We need the base plate of a delivery robot that weighs 103 kg loaded. Datum: the floor midway between the drive wheels, x sideways, y rearward.

- Underside at z = 96, on four castors at (±168, ±187), their holes 70 × 46 mm apart.
- Tyres 165 × 46 mm at x = ±197, axle at z = 82.5. They rise 12 mm and move 6 mm forward as they do.
- Swing arms, 22 mm thick, at x = ±146 also pass through; the motor leads cross at x = ±97 to ±106, just behind the axle.
- Arm brackets, 37 × 36 mm, hang at (±146, −103) on four M5 screws, 24 mm square.
- Posts for M6 screws at (±108, −100) and (±216, 128).
- Pillar feet at x = ±246, M6 screws at y = −101 and −60.
- Bumper ears, 12 mm wide, rise past the front edge at x = ±144 and move back 11 mm.
- A 160 × 150 mm battery stands at (0, 5).
- Side rails lie along the edges, on M5 screws at x = ±248, y = ±28 and ±140.
- The bumper's bracket hangs on three M6 screws at y = −184, x = 0 and ±80.
- Cover brackets (M5) and the battery's box, wheel arches, boards, sensors and other light parts (M3 and M4) are screwed on at the places that the program lists.

The covers leave 528 mm of width. Indoor use, wet cleaning, 2,000 a year.

Everything heavy meets this plate, so it's one flat piece of S235, laser-cut and zinc plated, with no bends or welds. It is 6 mm thick: the castor and pillar screws are tapped straight into it, and an M6 thread gets one full diameter.

One opening at each side serves tyre, arm and motor lead. It runs to y = ±92. At full rise the tyre's front reaches y = −88, which leaves 4 mm. From y = −16 rearward it extends inward to x = 88, where the lead crosses. At the front it steps back to y = −74 between x = 112 and 168, so that the arm's bracket has plate above its whole length.

Two notches in the front edge, 24 mm wide and 19 mm deep, give the bumper's ears 6 mm at each side. The outline is 512 mm wide at the pillars and narrows at the front and back corners.

CAD program (FreeCAD, mm):

```python
"""Floor plate."""

import math
import FreeCAD as App
import Part
from FreeCAD import Vector

SIDES = (1, -1)
CLEAR = {2: 2.4, 3: 3.4, 4: 4.5, 5: 5.5, 6: 6.6, 8: 9}  # clearance holes
SIDE_SCREW = (-182, 86)
UPRIGHT_X = 236
UPRIGHT_T = 20
UPRIGHT_Y = -81
FOOT_SCREWS = (-20, 21)  # an upright stands on its pad, and the heads of the pad's screws locate its bore
PANEL_Y, FRONT_PANEL_Y = 234, -226  # the faces of the rear and the front brackets
PANEL_X, FRONT_PANEL_X = 100, 112  # the front brackets' screws pass beside the bumper bracket
FLOOR_UNDER, FLOOR_T = 96, 6
FLOOR = FLOOR_UNDER + FLOOR_T
FLOOR_Y = 237
POSTS = [(s * x, y) for s in SIDES for x, y in ((108, -100), (216, 128))]
RAIL_SCREW_X, RAIL_SCREWS = 248, (-140, -28, 28, 140)
SCAN_STANDOFFS = [(s * x, y) for s in SIDES for x, y in ((184, -222), (76, -134))]
BRACKET_SCREW_IN, BRACKET_SCREW_X = 19, 8
TAB_SCREW_X, TAB_SCREW_Y = 220, 6
TRACK = 394
ARCH_SCREW_X, ARCH_SCREW_Y = 17, 105
ARM_X = 146
HANGER_Y = -103
HANGER_SCREWS = 24
CASTORS = [(s * 168, k * 187) for s in SIDES for k in SIDES]
CASTOR_HOLES = (70, 46)
ANGLE_SCREWS = [(x, -184) for x in (-80, 0, 80)]  # low heads, which the hooks pass as the bar goes in
TRIP_X = 52
TRIP_Y = -176
TRIP_SLOTS = 12
TRIP_SLOT_Y = 22
EAR_X = 144
EAR_W = 12
BATTERY = (160, 150, 92)
BATTERY_Y = 5
BOX_SCREWS = [(s * 60, BATTERY_Y + k * (BATTERY[1] / 2 + 14)) for s in SIDES for k in SIDES]
LIDAR_Y = -198
LIDAR_HOLES = 48
BOARDS = {"power": (150, 90, 140, 80), "drive": (100, 94, 90, 84)}  # length, width, hole spacings
POWER_AT, DRIVE_AT = (0, 163), (150, 151)


def wedges(corners, z):
    """For each corner: its point, the ways to its neighbours, half its angle, its radius."""
    points = [Vector(x, y, z) for x, y, _ in corners]
    for k, p in enumerate(points):
        a, b = (points[k - 1] - p).normalize(), (points[(k + 1) % len(points)] - p).normalize()
        yield p, a, b, a.getAngle(b) / 2, corners[k][2]


def outline(corners, z):
    """A closed wire of lines and arcs through corners (x, y, radius)."""
    turns = [(p + a * (r / math.tan(h)), p + (a + b).normalize() * (r / math.sin(h) - r), p + b * (r / math.tan(h))) for p, a, b, h, r in wedges(corners, z)]
    edges = []
    for (start, middle, end), following in zip(turns, turns[1:] + turns[:1]):
        edges.append(Part.Arc(start, middle, end).toShape())
        edges.append(Part.LineSegment(end, following[0]).toShape())
    return Part.Wire(edges)


def prism(corners, z, length):
    return Part.Face(outline(corners, z)).extrude(Vector(0, 0, length))


def pattern(dx, dy, x=0, y=0):
    return list(dict.fromkeys((x + s * dx / 2, y + k * dy / 2) for s in SIDES for k in SIDES))


PAD_SCREWS = [(s * (UPRIGHT_X + UPRIGHT_T / 2), UPRIGHT_Y + y) for s in SIDES for y in FOOT_SCREWS]
PIVOT_SCREWS = [p for s in SIDES for p in pattern(HANGER_SCREWS, HANGER_SCREWS, s * ARM_X, HANGER_Y)]
CASTOR_SCREWS = [p for at in CASTORS for p in pattern(*CASTOR_HOLES, *at)]
BOARD_STANDOFFS = pattern(*BOARDS["power"][2:], *POWER_AT) + [p for s in SIDES for p in pattern(*BOARDS["drive"][2:], s * DRIVE_AT[0], DRIVE_AT[1])]
LIDAR_STANDOFFS = pattern(LIDAR_HOLES, LIDAR_HOLES, 0, LIDAR_Y)
TRIP_PLATE_SCREWS = [p for s in SIDES for p in pattern(TRIP_SLOTS, 0, s * TRIP_X, TRIP_Y + TRIP_SLOT_Y)]
ARCH_SCREWS = pattern(TRACK + 2 * ARCH_SCREW_X, 2 * ARCH_SCREW_Y)
BRACKET_SCREWS = [p for s in SIDES for x, y in ((PANEL_X, PANEL_Y - BRACKET_SCREW_IN), (FRONT_PANEL_X, FRONT_PANEL_Y + BRACKET_SCREW_IN)) for p in pattern(2 * BRACKET_SCREW_X, 0, s * x, y)]
TAB_SCREWS = pattern(2 * TAB_SCREW_X, 2 * TAB_SCREW_Y, 0, SIDE_SCREW[0])
# diameter and places; tapped holes are as wide as their threads
DRILLED = [
    (3, BOARD_STANDOFFS + LIDAR_STANDOFFS),
    (4, SCAN_STANDOFFS + BOX_SCREWS + TAB_SCREWS + TRIP_PLATE_SCREWS + ARCH_SCREWS),
    (6, PAD_SCREWS),
    (5, CASTOR_SCREWS + BRACKET_SCREWS + [(s * RAIL_SCREW_X, y) for s in SIDES for y in RAIL_SCREWS]),
    (5.3, PIVOT_SCREWS),
]


def holes_down(points, z, d, depth):
    return [Part.makeCylinder(d / 2, depth, Vector(x, y, z), Vector(0, 0, -1)) for x, y in points]


notch = [(EAR_X + s * EAR_W, deep - FLOOR_Y, 3) for s, deep in ((-1, 0), (-1, 19), (1, 19), (1, 0))]  # for an ear of the bumper bar
side = [*notch, (205, -FLOOR_Y, 10), (UPRIGHT_X + UPRIGHT_T, -166, 10), (UPRIGHT_X + UPRIGHT_T, 154, 10), (238, 162, 10), (212, FLOOR_Y - 12, 10), (195, FLOOR_Y, 10)]
well = [(224, -92), (224, 92), (88, 92), (88, -16), (112, -16), (112, -74), (168, -74), (168, -92)]

plate = prism(side + [(-x, y, r) for x, y, r in side[::-1]], FLOOR_UNDER, FLOOR_T)
plate = plate.cut([prism([(s * x, y, 8) for x, y in well], FLOOR_UNDER, FLOOR_T) for s in SIDES])
holes = holes_down(POSTS, FLOOR, CLEAR[6], FLOOR_T)
holes += holes_down(ANGLE_SCREWS, FLOOR, 7, FLOOR_T)
for d, points in DRILLED:
    holes += holes_down(points, FLOOR, d, FLOOR_T)

result = plate.cut(holes)
Part.show(result)
```
